Design the iron core of a small pulling magnet that shakes a feeder track at about 55 Hz. It is fed with current pulses and must pull 1.5 N at its peak in normal use, up to 6.5 N at most, across an air gap of 0.8 mm.

Take the pole face as datum. The armature opposite is a flat steel face, 45 mm high and 20 mm wide. The coil sits on a bobbin 20.5 mm long, with a bore of 14.4 mm in height and 15.4 mm in width; its flanges are 27.2 mm high. The carrier plate has two M3 threads, 35 mm apart in height, 24.5 mm behind the poles. The fitter needs to shift the core by at least 0.3 mm each way to set the gap.

It runs in a dry housing. 300 a year.

Pulsed flux would heat a solid block with eddy currents, so the core is a bonded stack of 0.5 mm laminations in electrical steel M400-50A. They are laser cut, and the poles are then ground level.

An E shape closes the flux on both sides of one coil. The outline is 42 × 28 mm and the stack 15 mm thick. The centre leg is 14 mm, the outer legs and the yoke 7 mm. The windows are 21 mm deep, which takes the 20.5 mm bobbin, and the outer legs stand 28 mm apart, which clears its flanges.

Pole area is 2 × 14 × 15 = 420 mm². A pull of 6.5 N then needs √(2 μ₀ F / A) = 0.2 T, far from saturation. The screw holes in the rear corners therefore do no harm.

Those holes are slots, 3.4 mm wide with 0.8 mm of extra length, so the core shifts 0.4 mm each way.

The part in build123d (millimetres):

```python
"""Core."""

from build123d import *

CLEAR = {3: 3.4, 4: 4.5, 5: 5.5}
CLAMP_PITCH = 11
LEG = 7
STACK = 15
GAP_SLOT = 0.8
ONWARD = (Align.MIN, Align.CENTER, Align.MIN)
SIDES = (-1, 1)


def pairs(places, pitch=CLAMP_PITCH):
    return [p * Pos(0, s * pitch / 2) for p in places for s in SIDES]


CORE_HOLES = pairs([Pos(3.5 * LEG, 0)], 5 * LEG)
pole_stock = 0

with BuildPart() as core:
    with BuildSketch():
        with Locations((-pole_stock, 0)):
            Rectangle(4 * LEG + pole_stock, 6 * LEG, align=ONWARD[:2])
        with GridLocations(0, 3 * LEG, 1, 2):
            Rectangle(6 * LEG, LEG, mode=Mode.SUBTRACT)
        with Locations(*CORE_HOLES):  # set the air gap
            SlotCenterToCenter(GAP_SLOT, CLEAR[3], mode=Mode.SUBTRACT)
    extrude(amount=STACK / 2, both=True)

result = core.part
```
